A glue tank stands behind a machine, on two arms that stick out level from the frame; please design the arm. The arms' centre lines are 100 mm apart. Measured from the frame's rear face, the tank's centre is at 123 mm, and its base plate fixes to the top of each arm at 51 and 195 mm with M5 T-slot nuts, slot 8 of the 40-series. The frame member is 40 mm high, with a slot along its middle and a 4.5 mm lip; an M8 x 25 button-head screw is tightened through that member. A corner bracket with M6 slot nuts braces the arm's outer side. The free end takes a plastic cap with a ribbed 6.9 mm peg, 10 mm long, on the centre line. The full tank weighs 7 kg, shared by both arms. Allow for someone leaning on one tip with 200 N. 200 a year.

The lean governs, not the tank: 200 N x 222 mm + 35 N x 123 mm = 49 N m at the frame. A 40 x 40 slotted profile in 6063-T6 has a section modulus of about 5,500 mm³, so it sees 9 MPa. It also brings the slots for the tank plate and the bracket.

It is sawn 222 mm long, which leaves 27 mm beyond the outer plate screw at 195 mm, then anodised.

Only the frame end is tapped: M8, 24 mm deep, in the 6.8 mm core. If the screw alone resisted the moment, pivoting on the arm's lower edge 20 mm away, it would pull 49,000 / 20 = 2,450 N. The 20.5 mm of thread that engages suits that, and the bracket takes a share. The other end keeps its plain 6.8 mm core, which grips the cap's peg.

CAD program (FreeCAD, mm):

```python
"""Outrigger, drawn upright: its tapped end, at z = 0, meets the frame's rear face, and z runs out to the free end."""

import math
import FreeCAD as App
import Part
from FreeCAD import Vector

UP = Vector(0, 0, 1)
BAR = 40
SLOT_LIP = 4.5
CORE = 6.8
OUTRIGGER = 222


def outline(*corners):
    """A face through corners (x, y) or (x, y, radius)."""
    spots, arcs = [Vector(c[0], c[1], 0) for c in corners], []
    for k, corner in enumerate(corners):
        here, radius = spots[k], corner[2] if len(corner) > 2 else 0
        if not radius:
            arcs.append((here,))
            continue
        a = (spots[k - 1] - here).normalize()
        b = (spots[(k + 1) % len(spots)] - here).normalize()
        half = a.getAngle(b) / 2
        reach = radius / math.tan(half)
        middle = here + (a + b).normalize() * (radius / math.sin(half) - radius)
        arcs.append((here + a * reach, middle, here + b * reach))
    edges = []
    for arc, following in zip(arcs, arcs[1:] + arcs[:1]):
        if len(arc) == 3:
            edges.append(Part.Arc(*arc).toShape())
        if (following[0] - arc[-1]).Length > 1e-6:
            edges.append(Part.LineSegment(arc[-1], following[0]).toShape())
    return Part.Face(Part.Wire(edges))


def profile_section():
    """Corners of the 40 x 40 profile, and of its four corner voids."""
    half, lip = BAR / 2, BAR / 2 - SLOT_LIP
    slot = [(-4.1, half, 0.5), (-4.1, lip), (-10.25, lip), (-10.25, 12), (-6, 7.8), (6, 7.8), (10.25, 12), (10.25, lip), (4.1, lip), (4.1, half, 0.5), (half, half, 3)]
    void = [(12.3, 12.3, 0.5), (18, 12.3, 0.5), (18, 18, 1.5), (12.3, 18, 0.5)]
    quarters = [lambda x, y: (x, y), lambda x, y: (y, -x), lambda x, y: (-x, -y), lambda x, y: (-y, x)]
    return [(*turn(*c[:2]), *c[2:]) for turn in quarters for c in slot], [[(*turn(*c[:2]), c[2]) for c in void] for turn in quarters]


def member(length, thread, thread_depth):
    corners, voids = profile_section()
    bar = outline(*corners).extrude(UP * length)
    for void in voids:
        bar = bar.cut(outline(*void).extrude(UP * length))
    bar = bar.cut(Part.makeCylinder(CORE / 2, length))
    return bar.cut(Part.makeCylinder(thread / 2, thread_depth))


result = member(OUTRIGGER, 8, 24)
Part.show(result)
```
